- Runs through the middle of a robot joint. It leads four wires past the spinning motor and turns an encoder with the output.
- Datum: the output flange's seam face; heights run towards the motor.
- Output flange: a 15.805 mm bore from a ledge at −5 up to +1. The tube has to sit fast in it.
- Plain polymer bush, 15.875 mm bore, at 98.5 to 102.5. It turns round the tube at 30 rpm.
- Encoder hub: 15 mm bore, from 107.6 to 118.1, with an M3 set screw at 110.8.
- The hollow motor shaft, 17.5 mm bore, turns round the tube at 3,030 rpm and mustn't touch it.
- Wires: two of 2.2 mm and two of 0.9 mm, in a 12.7 mm sleeve. They twist by a turn each way.
- Dry inside. 12,000 a year.

One ground diameter, 15.835 mm, does two jobs. It is a 0.03 mm press fit in the output flange, and it runs with 0.04 mm of play in the polymer bush at the other end. Held at both ends, the tube stays clear of the motor shaft by 0.8 mm all round.

The 12.7 mm bore takes the sleeve and leaves a wall of about 1.6 mm. The tube is 123.1 mm long, which spreads the wires' single turn each way over a gentle twist.

At the top it steps down to 14.98 mm, so the encoder hub rests on a shoulder and its height is fixed. A flat 0.24 mm deep lets the set screw grip without raising a burr that would jam the hub.

C45 steel gives a hard, smooth journal for the bush. Drawn tube needs only its ends turned, the flat milled and the outside ground.

The model, in CadQuery:

```python
"""Large wire tube."""

import cadquery as cq

TUBE_FOOT = -5
SLIP = 0.02
CENTRING = 0.01
STANDOFF_H = 6
BOARD_T = 1.6
TUBE_FLAT = 0.25

# Names in _r are radii.
tube_r, tube_seat_r, tube_bore_r = 15.875 / 2, 7.5, 6.35
plate_z = 98.5

journal_r = tube_r - SLIP
board_z = plate_z + STANDOFF_H
board_top = board_z + BOARD_T
hub_z, tube_top = board_top + 1.5, board_top + 12


def make_wire_tube():
    """One ground diameter is both the press fit in the flange and the journal of the rear bush."""
    seat_r = tube_seat_r - CENTRING
    tube_flat_foot = hub_z + 1

    tube = (
        cq.Workplane("XY", origin=(0, 0, TUBE_FOOT))
        .circle(journal_r)
        .extrude(hub_z - TUBE_FOOT)
        .faces(">Z")
        .workplane()
        .circle(seat_r)
        .extrude(tube_top - hub_z)
        .faces("<Z or >Z")
        .edges()
        .chamfer(0.3)
        .faces(">Z")
        .workplane()
        .hole(2 * tube_bore_r)
        .faces("<Z or >Z")
        .edges(cq.selectors.RadiusNthSelector(0))
        .chamfer(0.2)
    )

    # flat for the encoder hub's set screw
    flat = (
        cq.Workplane("XY")
        .box(2, 2 * tube_r, tube_top, centered=(False, True, False))
        .translate((tube_seat_r - TUBE_FLAT, 0, tube_flat_foot))
    )
    return tube.cut(flat)


result = make_wire_tube()
```
